- The winding shaft of a spring-driven table automaton. A key turns it from below, a ratchet holds it, and the spring barrel turns freely on it.
- Heights are from the underside of the lower plate.
- Lower plate: 0 to 1.6 mm, bore 4.4. Upper plate: 15.2 to 16.8, bore 3.5.
- Barrel: its bottom cap has a 5.5 bore from 3.0 to 3.7; its top has a 4.5 bore from 11.9 to 15.0.
- Mainspring: strip 8 x 0.3 mm, centred at 7.8. Its eye hangs on a headed stud with a shank 1.22 mm thick and 1.5 long, which is pressed into the shaft.
- Ratchet: 1 mm thick with a 2.55 mm square hole, just above the upper plate. It must not lift off.
- Key: socket 3.1 mm square and 3.6 deep. Its mouth should stay below a base sheet that fills -0.8 to 0. The table is at -15.
- Greatest torque 216 N mm.
- Yearly need: 200.

Everything sits on one axis, so I turn the arbor from C45 bar and let it step down from the middle to both ends. The barrel's parts and the plates then slide on from either side.

The core is 6.5 mm thick and 8.1 long, which leaves 0.05 mm at each end inside the barrel. The four journals are 0.04 mm under their bores. Shoulders at both plates leave 0.1 mm of end play in all.

The lower square is 3 mm and reaches to -4.5, so 3.7 mm stands below the base sheet and fills the key. The upper square is 2.4 mm. It is the weakest section: 216 / (0.208 x 2.4³) gives 75 MPa, easy for this steel.

A 0.8 mm cross pin above the ratchet keeps it down. Its hole lies beyond the ratchet, so it carries no torque. The stud's hole is drilled 1.8 mm deep into the core at 7.8.

The part in OpenSCAD (millimetres):

```openscad
// Barrel arbor. z = 0 is the table, 15 below the lower plate's underside.

$fn = 96;
eps = 0.01;

RUN = 0.04;
PIN_PRESS = 0.01;
SHAKE = 0.05;
WALL_Z = 15;
BASE_PLATE_T = 1.6;
DECK_T = 1.6;
PILLAR_H = 13.6;
FLOOR = WALL_Z + BASE_PLATE_T;
DECK_Z = FLOOR + PILLAR_H;
DECK = DECK_Z + DECK_T;
BARREL_Z = FLOOR + 1.4;
BARREL_H = 9.7;
CAP_T = 0.7;
BARREL_TOP_T = 0.8;
MAINSPRING_W = 8;
HOOK_D = 1.2;
HOOK_SHANK = 1.5;
HOOK_Z = CAP_T + 0.1 + MAINSPRING_W / 2;
INNER_HOOK = -40;
CORE_D = 6.5;
LOWER_PIVOT = 4.4;
CAP_JOURNAL = 5.5;
HUB_JOURNAL = 4.5;
UPPER_PIVOT = 3.5;
WIND_SQUARE = 3;
WIND_Z = 10.5;
RATCHET_SQUARE = 2.4;
ARBOR_TOP = DECK + 2.6;
CROSS_PIN = 0.8;
LEVER_T = 1;
LEAD_IN = 0.3;

CROSS_PIN_Z = DECK + SHAKE + LEVER_T + CROSS_PIN / 2 + 0.1;

core = [BARREL_Z + CAP_T + SHAKE, BARREL_Z + BARREL_H - BARREL_TOP_T - SHAKE];

// The pivots, journals and core, turned in one piece.
module journals() {
    lower = (LOWER_PIVOT - RUN) / 2;
    cap = (CAP_JOURNAL - RUN) / 2;
    hub = (HUB_JOURNAL - RUN) / 2;
    upper = (UPPER_PIVOT - RUN) / 2;
    rotate_extrude()
        polygon([
            [0, WALL_Z],
            [lower, WALL_Z], [lower, FLOOR + SHAKE],
            [cap, FLOOR + SHAKE], [cap, core[0]],
            [CORE_D / 2, core[0]], [CORE_D / 2, core[1]],
            [hub, core[1]], [hub, DECK_Z - SHAKE],
            [upper, DECK_Z - SHAKE], [upper, DECK + SHAKE],
            [0, DECK + SHAKE]
        ]);
}

// A square filed on a round rod, with its free end chamfered at z = 0.
module square_end(square, d, length) {
    intersection() {
        rotate_extrude()
            polygon([
                [0, 0], [d / 2 - LEAD_IN, 0], [d / 2, LEAD_IN],
                [d / 2, length], [0, length]
            ]);
        translate([-square / 2, -square / 2, -1])
            cube([square, square, length + 2]);
    }
}

// A hole up from z = 0, with a drill's point.
module drilled_hole(d, depth) {
    point = d / 2 * tan(31);
    rotate_extrude()
        polygon([[0, -eps], [d / 2, -eps], [d / 2, depth], [0, depth + point]]);
}

difference() {
    union() {
        journals();
        translate([0, 0, WIND_Z])
            square_end(WIND_SQUARE, 1.4 * WIND_SQUARE, WALL_Z - WIND_Z + eps);
        translate([0, 0, ARBOR_TOP])
            mirror([0, 0, 1])
                square_end(RATCHET_SQUARE, 1.35 * RATCHET_SQUARE, ARBOR_TOP - DECK - SHAKE + eps);
    }

    // cross pin
    translate([0, 0, CROSS_PIN_Z])
        rotate([0, 90, 0])
            cylinder(d = CROSS_PIN - PIN_PRESS, h = RATCHET_SQUARE + 2 * eps, center = true);

    // mainspring hook
    rotate([0, 0, INNER_HOOK])
        translate([CORE_D / 2, 0, BARREL_Z + HOOK_Z])
            rotate([0, -90, 0])
                drilled_hole(HOOK_D, HOOK_SHANK + 0.3);
}
```
